A fitter who swaps the spring mechanism of a 12 kV breaker needs to read its type, serial number and supply data (220 V DC, 120 W). We need the blank plate for that; the text is marked on it later.
- It goes on the front face of the gearbox block, which is steel, flat and 60 mm wide.
- The face is free from 5 to 45 mm above the floor of the bay. A bearing starts above that.
- The block may be tapped there, no more than 7 mm deep.
- The plate carries no load. It must stay legible for 20,000 operations, in dry indoor air with some grease, and be wiped clean.
- We build 1,500 mechanisms a year, with one plate on each.

With no load to carry, the plate only has to stay flat and readable. It is laser-cut from 1 mm aluminium 5052, so it won't rust and can be wiped.

At 57 × 33 mm it leaves 1.5 mm of the block showing on each side. Centred 24 mm above the floor, its top edge stays 4.5 mm below the bearing.

Two 2.9 mm holes take M2.5 screws, which need little depth in the block. They lie 50 mm apart at mid-height, so 45 mm stays free for text between the 5 mm screw heads. The corners have a 2 mm radius, so they don't catch a cloth or a finger.

The model, in build123d:

```python
"""Nameplate. The origin is the middle of its back, 24 mm above the floor of the bay; y points up, and z out of the block."""

from build123d import *

ORIGIN = (0, 0)
CLEAR = {2.5: 2.9, 3: 3.4, 4: 4.5, 5: 5.5, 6: 6.6, 8: 9}
NAMEPLATE = (57, 33)
NAMEPLATE_SCREWS = (-25, 25)


def discs(d, *places):
    with BuildSketch(mode=Mode.PRIVATE) as sketch:
        with Locations(*(places or [ORIGIN])):
            Circle(d / 2)
    return sketch.sketch


def pad(sketch, start, end, plane=Plane.XY, mode=Mode.ADD):
    extrude(plane.offset(start) * sketch, amount=end - start, dir=plane.z_dir, mode=mode)


def pocket(sketch, start=-400, end=400, plane=Plane.XY):
    pad(sketch, start, end, plane, Mode.SUBTRACT)


with BuildPart() as plate:
    with BuildSketch():
        RectangleRounded(*NAMEPLATE, 2)
    extrude(amount=1)
    pocket(discs(CLEAR[2.5], *[(x, 0) for x in NAMEPLATE_SCREWS]))

result = plate.part
```
